This lid covers two microplates on a bench-top shaker, carries a heated plate above them, and opens with one hand by at most 10 N at its front edge, 0.23 m from the hinge. Taking the middle of the deck and the housing's flat top as datums, the hinge axis is 103 mm back and 12 mm up, with two friction pivots of 0.6 N·m each, 37.5 mm either side, whose leaves lie 6.5 mm above the axis and are held 12 mm in front of it by two M3 screws each, 16 mm apart; the heated plate, 210 x 136 x 2 mm, is centred 6 mm forward with its underside 32 mm up and its four M3 screws on 196 x 118 mm, and 4 mm rubber bumpers rest on the housing 118 mm either side and 84 mm forward. A fixed cover over the hinge rounds the axis at 14.5 mm outside the middle 125 mm and has a ledge that stops the lid at 95°, the top may be 68 mm up, cleaning is with 70% ethanol, and the volume is 1,500 a year. A second cover, the arm cover, turns with the lid and closes its hinge arm from below; two screws hold it, 54.5 mm either side and 90 mm back, against posts that end 28 mm up.

Opening force sets the weight. The pivots take 1.2 N·m of the 10 x 0.23 = 2.3 N·m allowed, so lid and fittings may weigh on the hinge with 1.1 N·m at most. A 3 mm shell moulded in flame-retardant PC-ABS is light enough, and stands the warmth of the heated plate.

A frame inside the roof takes that plate in a rebate with 0.3 mm of play all round. Four bosses for threaded inserts hold it.

At the rear an arm 125 mm wide reaches down to the hinge and ends in the upper half of a barrel. Its underside is open, so pivots and wires can be fitted. Each pivot's leaf loads its bosses with 0.6 / 0.012 = 50 N, and ribs prop them against the rear wall. That wall is flat outside, to meet the stop squarely.

The shell clears the hinge's cover by 0.8 mm, and its lower edge stays 1 mm above the housing, so the lid rests on its bumpers. A recess 188 mm wide in the front lets fingers in under the edge.

The part in CadQuery (millimetres):

```python
"""Lid, drawn shut. The origin is on the bench under the middle of the deck, 92 mm below the housing's flat top; +Y points to the rear."""

import math
import cadquery as cq

WALL = 3
TOP = 92
REAR, HALF, SIDE_ANGLE = 120, 134, 2.5  # plan of the housing's top face; its sides close in toward the rear
R_FRONT, R_REAR = 72, 56
PANEL_Y = -116
HINGE_Y = 103
HINGE_Z = 104
BARREL_R, ARM_HALF, ARM_WALL, ARM_DRAFT = 10.5, 62.5, 2.5, 0.7
SEAT_FRONT = 87
CHEEK_R = 14.5
LID_GAP = 0.8
LID_TOP, LID_FRONT, LID_BACK, LID_INSET, LID_SLOPE, LID_ROUND = 140, -136, 106, 1, 20, 40
GRIP_HALF, GRIP_TOP = 94, 112
LID_PANEL, LID_PANEL_Y, LID_SINK = (165, 147), -1.5, 0.6
LID_PLATE, LID_PLATE_Z, LID_PLATE_Y, FRAME_RIM, FRAME_NOTCH = (210, 136, 2), 124, -6, 1.5, 10
LID_SCREWS = [(x, LID_PLATE_Y + y) for x in (-98, 98) for y in (-59, 59)]
BUMPERS = [(-118, -84), (118, -84)]
BUMPER_H = 4
STEM_D = 5
COVER_LINE = [(LID_PLATE_Y + LID_PLATE[1] / 2 + FRAME_RIM + 0.7, LID_PLATE_Z + 0.3), (87, 98.5), (96.3, 95.9)]  # y, z of the arm cover's face, from the heater frame to the barrel
COVER_SCREWS, COVER_SEAT = [(-54.5, 90), (54.5, 90)], 120
ARM_TIE = (0, 74.5, 135.7)  # flat pad for a tie mount in the hinge arm
PIVOT_D = 9
PIVOT_X = 37.5
SLEEVE_R = 6.5
LEAF_Y = 91
LEAF_PITCH = 16
LEAF_SCREWS = [(s * PIVOT_X + d * LEAF_PITCH / 2, LEAF_Y) for s in (-1, 1) for d in (-1, 1)]


def tan(angle):
    return math.tan(math.radians(angle))


def plan(inset):
    """The lid's outline, drawn in by inset."""
    side = [(HALF - y * tan(SIDE_ANGLE) - inset / math.cos(math.radians(SIDE_ANGLE)), y) for y in (LID_FRONT + inset, REAR - inset)]
    return (
        cq.Sketch()
        .polygon([*side, *[(-x, y) for x, y in side[::-1]], side[0]])
        .vertices("<Y").fillet(R_FRONT - inset)
        .reset()
        .vertices(">Y").fillet(R_REAR - inset)
        .reset()
    )


def pin(at, d, z0, z1, draft=0.0):
    """An upright round of diameter d at z0 that widens toward z1 by draft."""
    high = z1 - z0
    return (
        cq.Workplane("XZ", origin=(*at, z0))
        .polyline([(0, 0), (d / 2, 0), (d / 2 + high * tan(draft), high), (0, high)])
        .close()
        .revolve(360, (0, 0, 0), (0, 1, 0))
    )


def boss_hole(at, d, z0, seat, z1):
    """A straight seat for an insert or stem, and behind it a drafted core that keeps the boss thin."""
    return pin(at, d, z0, z0 + seat).union(pin(at, d - 0.4, z0 + seat, z1, -0.6))


def below(z):
    return cq.Workplane().box(400, 400, z, centered=(True, True, False))


def wedge(half, z, draft, x=0):
    """The slab x +- half at height z, which widens upward by draft."""
    side = [(half + (h - z) * tan(draft), h) for h in (z - 50, 160)]
    return (
        cq.Workplane("XZ")
        .polyline([*[(x + u, h) for u, h in side], *[(x - u, h) for u, h in side[::-1]]])
        .close()
        .extrude(200, both=True)
    )


def dome(inset):
    """The body that the lid is cut from, or with inset the room in it."""
    return (
        cq.Workplane(origin=(0, 0, TOP))
        .placeSketch(plan(LID_INSET + inset / math.cos(math.radians(LID_SLOPE))))
        .extrude(LID_TOP - TOP - inset, taper=LID_SLOPE)
        .faces(">Z").edges()
        .fillet(LID_ROUND - inset)
    )


def hump(grow):
    """The side view of the fixed cover over the hinge, right across: a slope from the housing that rounds over the hinge axis."""
    dy, dz = HINGE_Y - SEAT_FRONT, HINGE_Z - TOP
    lean = math.degrees(math.atan2(dz, dy) + math.asin(CHEEK_R / math.hypot(dy, dz)))
    r = CHEEK_R + grow
    front, crown, back = [
        (HINGE_Y + r * math.cos(math.radians(a)), HINGE_Z + r * math.sin(math.radians(a))) for a in (90 + lean, 90, 25)
    ]
    return (
        cq.Workplane("YZ")
        .moveTo(*front)
        .threePointArc(crown, back)
        .lineTo(back[0] + (back[1] - TOP) * tan(25), TOP)
        .lineTo(front[0] - (front[1] - TOP) / tan(lean), TOP)
        .close()
        .extrude(HALF + 20, both=True)
    )


def behind_lid(inset=0):
    """All that lies behind the lid's flat back, which is also its stop face."""
    return (
        cq.Workplane()
        .box(400, 60, 120, centered=(True, False, True))
        .rotate((0, 0, 0), (1, 0, 0), 1)
        .translate((0, LID_BACK - inset, HINGE_Z + CHEEK_R))
    )


def cover_line(inset):
    """The slope of COVER_LINE moved into the arm by inset."""
    a, b, c = (cq.Vector(*p) for p in COVER_LINE)
    m, n = (cq.Vector(0, 0, 1).cross(v.normalized()) for v in (b - a, c - b))
    return a + m * inset, b + (m + n) * (inset / (1 + m.dot(n)))


def arm_split():
    """Where arm cover and lid meet: the inside of that cover's slope, down to the height of the hinge axis."""
    tip, knee = cover_line(ARM_WALL)
    return tip, tip + (knee - tip) * ((tip.y - HINGE_Z) / (tip.y - knee.y))


def arm(inset):
    """The lid's half of the hinge arm, or with inset the room in it."""
    tip, foot = arm_split()
    r, back = BARREL_R - inset, LID_BACK - inset * 1.2
    barrel = (
        cq.Workplane("YZ")
        .moveTo(HINGE_Y + r, HINGE_Z)
        .threePointArc((HINGE_Y, HINGE_Z + r), (HINGE_Y - r, HINGE_Z))
        .close()
        .extrude(HALF, both=True)
    )
    return (
        cq.Workplane("YZ")
        .polyline([
            (tip.x, tip.y), (foot.x, foot.y), (back + 2, HINGE_Z),
            (back + 2, LID_TOP), (tip.x - 4, LID_TOP), (tip.x - 4, tip.y + 0.5),
        ])
        .close()
        .extrude(HALF, both=True)
        .cut(behind_lid(inset * 1.2))
        .union(barrel)
        .intersect(wedge(ARM_HALF - inset * 0.7, HINGE_Z, -ARM_DRAFT if inset else ARM_DRAFT))
    )


def grip_pocket(grow):
    """The finger recess in the lid's front."""
    side = [(GRIP_HALF + grow + 8, PANEL_Y - 32), (GRIP_HALF + grow * 0.8, PANEL_Y + grow)]
    pocket = (
        cq.Workplane()
        .polyline([*side, *[(-x, y) for x, y in side[::-1]]])
        .close()
        .extrude(LID_TOP - TOP, taper=0.7)
    )
    if grow:
        return pocket.mirror("XY").translate((0, 0, LID_TOP))
    return pocket.translate((0, 0, TOP))


def heater_frame(inset):
    """The wall round the lid plate, or with inset the room in it."""
    high = LID_TOP - LID_PLATE_Z
    grow = FRAME_RIM + (-inset if inset else high * tan(1))
    outline = cq.Sketch().rect(LID_PLATE[0] + 2 * grow, LID_PLATE[1] + 2 * grow).vertices().fillet(1.2).reset()
    body = cq.Workplane().placeSketch(outline).extrude(high, taper=1)
    if inset:
        return body.translate((0, LID_PLATE_Y, LID_PLATE_Z))
    return body.rotate((0, 0, 0), (1, 0, 0), 180).translate((0, LID_PLATE_Y, LID_TOP))


def lid_panel(inset):
    """The shallow panel in the lid's top, or with inset the step that follows it inside."""
    outline = cq.Sketch().rect(*(v + 2 * inset for v in LID_PANEL)).vertices().fillet(8 + inset).reset()
    return (
        cq.Workplane()
        .placeSketch(outline)
        .extrude(LID_SINK, taper=30)
        .rotate((0, 0, 0), (1, 0, 0), 180)
        .translate((0, LID_PANEL_Y, LID_TOP - inset))
    )


rim, roof, room = LID_PLATE_Z + LID_PLATE[2], dome(WALL / 2), dome(WALL)

lid = (
    dome(0)
    .cut(behind_lid())
    .cut(lid_panel(0))
    .cut(room.cut(behind_lid(WALL)).cut(grip_pocket(3.2)).cut(lid_panel(WALL)))
    .cut(grip_pocket(0).intersect(room))
    .cut(grip_pocket(0).intersect(below(GRIP_TOP)))
    .cut(below(TOP + 1))
    .cut(hump(LID_GAP))
)

hinge_room = roof.union(pin((0, HINGE_Y), 200, HINGE_Z, HINGE_Z + CHEEK_R + 2))
lid = lid.union(arm(0).cut(arm(ARM_WALL)).cut(heater_frame(1)).intersect(hinge_room))

frame = (
    heater_frame(0)
    .cut(heater_frame(FRAME_RIM + 0.6))
    .cut(heater_frame(FRAME_RIM - 0.3).intersect(below(rim)))
)
lid = lid.union(frame.intersect(roof))

ribs = (
    wedge(0.7, TOP, 0.6, BUMPERS[1][1])
    .rotate((0, 0, 0), (0, 0, 1), 90)
    .cut(wedge(BUMPERS[1][0], TOP, 0))
    .cut(below(TOP + BUMPER_H + 1))
)
lid = lid.union(ribs.intersect(roof))  # tie the bumpers' posts to the sides

struts = (
    cq.Workplane(origin=(0, LEAF_Y, HINGE_Z + SLEEVE_R))
    .box(2 * ARM_HALF, LID_BACK - WALL / 2 - LEAF_Y, 30, centered=(True, False, False))
    .intersect(roof)
)
for x, _ in LEAF_SCREWS:  # prop the pivots' bosses on the stop face
    lid = lid.union(struts.intersect(wedge(0.9, HINGE_Z + SLEEVE_R, 0.6, x)))

for places, d, hole, seat, z in [
    (LID_SCREWS, 7.5, 4, 7, rim),
    (BUMPERS, 8.5, STEM_D - 0.4, 8.5, TOP + BUMPER_H),
    (LEAF_SCREWS, 7.5, 4, 7, HINGE_Z + SLEEVE_R),
]:
    for p in places:
        lid = lid.union(pin(p, d, z, LID_TOP, 0.6).intersect(roof))
    for p in places:
        lid = lid.cut(boss_hole(p, hole, z, seat, LID_TOP).intersect(room))

lid = lid.union(cq.Workplane(origin=ARM_TIE).box(14, 14, 3, centered=(True, True, False)).intersect(roof))
for p in COVER_SCREWS:
    lid = lid.union(pin(p, 5, COVER_SEAT, LID_TOP, 0.6).intersect(roof))
    lid = lid.cut(pin(p, 1.9, COVER_SEAT, LID_TOP, -0.6).intersect(room))

notch_top = FRAME_NOTCH / 2 - 9 / tan(85)
notch = (  # the heater's wires leave the frame here
    cq.Workplane("XZ", origin=(0, LID_PLATE_Y + LID_PLATE[1] / 2 - 3, LID_PLATE_Z))
    .polyline([(-FRAME_NOTCH / 2, 0), (FRAME_NOTCH / 2, 0), (notch_top, 9), (-notch_top, 9)])
    .close()
    .extrude(-5)
)
pivot = (
    cq.Workplane("YZ", origin=(0, HINGE_Y, HINGE_Z))
    .circle(PIVOT_D / 2 + 0.3)
    .extrude(ARM_HALF + 0.5, both=True)
)

result = lid.cut(notch).cut(pivot)
```
